On the right of a cabinet of up to 60 kg, an acrylic side console overhangs the chamber, and something must carry that end on two rubber feet, 30 mm across. Take the lower front corner of the acrylic chamber wall's outer face as datum: the feet sit level with it, centred 19 mm out and 70 and 540 mm back. The console's floor lies 20 mm higher, from 11 mm back to the rear wall at 580 mm, and reaches 204 mm out; people carry this end with their hands under it. Half the weight, 300 N, may rest on one foot when the bench is uneven, and output is 150 cabinets a year.

The feet need a base that joins both the chamber wall and the console floor. A plain bar does it, routed from 20 mm white acrylic so that solvent cement bonds it to both; its thickness fills the step between the wall's foot and the console floor.

It is 38 mm wide. That gives each 30 mm foot a full seat with 4 mm to spare each side, yet leaves 166 mm of the console floor free for the hands that carry it. A bar as wide as the floor would take away that hold.

The length is 566 mm, from 14 mm behind the front corner to the rear wall, so one bar takes both feet. Each foot stands near an end and loads mainly the wall joint beside it, some 68 mm: its own 30 mm and 19 mm more each way. Even if that stretch carried all of it, 300 N at 19 mm would pull at its edge with 300 x 19 / (68 x 20²/6) = 1.3 MPa, and a sound cemented joint breaks at around 10 MPa. There are no holes, as the feet are stuck on.

CAD program (OpenSCAD, mm):

```openscad
// Skid. x counts from the middle of the cabinet, so the brief's datum lies at x = 315, y = 0, z = 0.

$fn = 96;

BASE = 8;
HALF = 315;
REAR = 580;
CONSOLE_FOOT = 28;
SKID_X = [HALF, 353];
SKID_Y = [14, REAR];

t = CONSOLE_FOOT - BASE;

module slab(u, v, w) {
    translate([u[0], v[0], w[0]])
        cube([u[1] - u[0], v[1] - v[0], w[1] - w[0]]);
}

slab(SKID_X, SKID_Y, [0, t]);
```
